- Hand lever for a dispenser's three-way selector: spout in the middle, return and shut 90° to either side. It should point along the arm for the spout, click at each setting and stop at the ends.
- Datum: selector axis on the arm's deck.
- Stem: 9 mm round, 9 mm high, with flats 2.4 mm off the axis toward the spout and 3.3 mm toward the pump. It sinks up to 1.2 mm with wear and must stay free to do so.
- Deck: 1.8 mm thick, with a track of 8 mm radius open over 290°, centred on the spout. Its edge has three notches 0.5 mm deep. The valve body's top lies 4.2 mm below the deck's lower face.
- The deck is flat to 15 mm radius, then rises at 16°. The drum stands 13.7 mm away on the pump side.
- Torque: up to 0.3 N m.
- Splashes; steam at 121 °C.
- 20,000 a year.

At 0.3 N m a finger 25 mm out pushes 12 N, so the blade reaches about 30 mm from the axis. Its underside rises outward, to clear the arm's slope and let a fingertip in. The 18.6 mm hub covers the track.

The lever is one moulding in autoclavable PP, hollow from below under a 2 mm roof.

A pair of lugs spanning 110° runs in the 290° track, which leaves 180° of swing. At the stops one lug carries 300 / 6.45 = 47 N on 2.7 × 1.8 mm, or 9.6 MPa.

A spring finger hangs from the roof, hooks under the track's edge and clicks into the notches. Hanging it that high gives 13.6 mm of free length. Riding 0.5 mm out of a notch then strains it by 1.5 × 2.4 × 0.5 / 13.6², about 1 %. From the deck's level it would be far too stiff.

The finger holds the lever on, so the socket needs only 0.02 mm of grip, and the stem can still slide down as it wears.

The part in build123d (millimetres):

```python
"""Lever. Origin on its underside, 0.2 mm above the deck; -x points to the spout. A round hub that blends into a hollow blade.

ARM_DECK, LEVER_Z and STEM_TOP are heights from a level 14 mm under the deck.
"""

from build123d import *

DRAFT = 0.5
STANDING = (Align.CENTER, Align.CENTER, Align.MIN)
ARM_DECK = 14
ARM_WALL = 1.8
LEVER_Z = ARM_DECK + 0.2
STEM_D = 9
STEM_FIT = 0.02
STEM_FLATS = (-2.4, 3.3)
STEM_TOP = 23
LEVER_R, LEVER_H, BLADE_W, BLADE_TIP = 9.3, 14.5, 8, -29.5
LEVER_ROWS = [(0.8, 0, 8.8, 8.9, 3), (7.5, 1.2, 6.9, 8.45, 6), (LEVER_H, 3.2, 4.3, BLADE_W, 16)]
BLADE_EDGE = [(LEVER_R - 0.2, 1.2), (31, 9.5)]  # the blade's rising underside: radius, z
TRACK_R, LUG_H, LUG_ANGLE = 8, 2.2, 110  # the lever's stop lugs run in a track in the arm
FINGER_W, FINGER_T, FINGER_L, FINGER_BARB, DETENT = 3, 2.4, 4.7, 0.6, 0.5  # its spring finger hooks under the track's edge


def spin(*points, on=Plane.XZ, mode=Mode.ADD):
    """Revolves an (r, z) profile about the plane's upright axis; a third figure rounds that corner."""
    with BuildSketch(on) as profile:
        Polygon(*[p[:2] for p in points], align=None)
        for r, z, radius in (p for p in points if len(p) == 3):
            fillet(profile.vertices().sort_by_distance((r, z, 0))[0], radius)
    return revolve(profile.sketch, Axis(on.origin, on.y_dir), mode=mode)


def sector(radii, depth, angle):
    """A piece of a ring that hangs from z = 0, centred on +x."""
    with BuildPart() as piece:
        with BuildSketch(Plane.XZ.rotated((0, 0, -angle / 2))):
            with Locations((radii[0], 0)):
                Rectangle(radii[1] - radii[0], depth, align=(Align.MIN, Align.MAX))
        revolve(axis=Axis.Z, revolution_arc=angle)
    return piece.part


def detent(play=0):
    """The vee on the lever's finger, or its notch in the arm."""
    with BuildSketch() as vee:
        with Locations(Location((1 - TRACK_R - DETENT - play, 0), 90)):
            Trapezoid(2, 1, 55, align=(Align.CENTER, Align.MIN))
    return vee.sketch


def lever_finger():
    """Hangs from the lever's roof. The track's edge runs in its groove, where the vee clicks into each setting."""
    out, edge, under = TRACK_R + FINGER_BARB, TRACK_R - 0.1, ARM_DECK - ARM_WALL - LEVER_Z
    with BuildPart() as finger:
        with BuildSketch(Plane.XY.offset(-FINGER_L)):
            with Locations((-out, 0)):
                RectangleRounded(FINGER_T, FINGER_W, 0.4, align=(Align.MIN, Align.CENTER))
        extrude(amount=FINGER_L + LEVER_H - 1.5, taper=-DRAFT)
        spin((edge, 0), (out + 1, 0), (out + 1, under - 1.3), (edge, under), mode=Mode.SUBTRACT)
        spin((edge - 0.1, -FINGER_L), (out + 1, -FINGER_L), (out + 1, 3.4 - FINGER_L), mode=Mode.SUBTRACT)
        extrude(detent(), amount=under - 0.6)
    return finger.part


tip = BLADE_TIP + BLADE_W / 2
with BuildPart() as lever:
    for z, x, r, width, blend in LEVER_ROWS:
        with BuildSketch(Plane.XY.offset(z)) as section:
            with Locations((x, 0)):
                Circle(r)
                Rectangle(x - tip, width, align=(Align.MAX, Align.CENTER))
            with Locations((tip, 0)):
                Circle(width / 2)
            fillet(section.vertices().filter_by(lambda v: abs(v.Y) > 1).group_by(Axis.X)[-1], blend)
    loft()
    fillet(lever.edges().group_by(Axis.Z)[-1], 0.9)
    spin((BLADE_EDGE[0][0], 0), *BLADE_EDGE, (BLADE_EDGE[1][0], 0), mode=Mode.SUBTRACT)
    spin((0, 0), (LEVER_R, 0), (LEVER_R - 0.1, 1, 0.4), (0, 1))
    add(sector((STEM_D / 2 + 0.6, TRACK_R - 0.2), LUG_H, LUG_ANGLE), rotation=(0, 0, 180))
    with BuildSketch() as pocket:  # in the blade; it parts the lug in two
        with Locations((BLADE_TIP + 1.5, 0)):
            Rectangle(-BLADE_TIP - STEM_D / 2 - 1.2, BLADE_W - 2.5, align=(Align.MIN, Align.CENTER))
        fillet(pocket.vertices().group_by(Axis.X)[0], 2.5)
    extrude(amount=LEVER_H - 2, taper=DRAFT, mode=Mode.SUBTRACT)
    extrude(pocket.sketch, amount=-LUG_H, mode=Mode.SUBTRACT)
    with BuildSketch():  # socket; its fit is so light that the stem can slide down with wear
        Circle((STEM_D - STEM_FIT) / 2)
        with Locations((sum(STEM_FLATS) / 2, 0)):
            Rectangle(STEM_FLATS[1] - STEM_FLATS[0] - STEM_FIT, 2 * STEM_D, mode=Mode.INTERSECT)
    extrude(amount=STEM_TOP - LEVER_Z + 0.6, mode=Mode.SUBTRACT)
    with Locations((sum(STEM_FLATS) / 2, 0, 0)):  # cored out above the socket and behind it
        Cone(2.8, 2.6, LEVER_H - 2, align=STANDING, mode=Mode.SUBTRACT)
    with BuildSketch():
        with Locations((STEM_FLATS[1] + 2.1, 0)):
            RectangleRounded(2, 5, 0.7)
    extrude(amount=LEVER_H - 3, taper=1, mode=Mode.SUBTRACT)
    with BuildSketch():  # pockets beside the socket
        with Locations((0.6, 0)), GridLocations(0, STEM_D + 3.4, 1, 2):
            RectangleRounded(4.4, 1.4, 0.5)
    extrude(amount=3, taper=2, mode=Mode.SUBTRACT)
    add(lever_finger())

result = lever.part
```
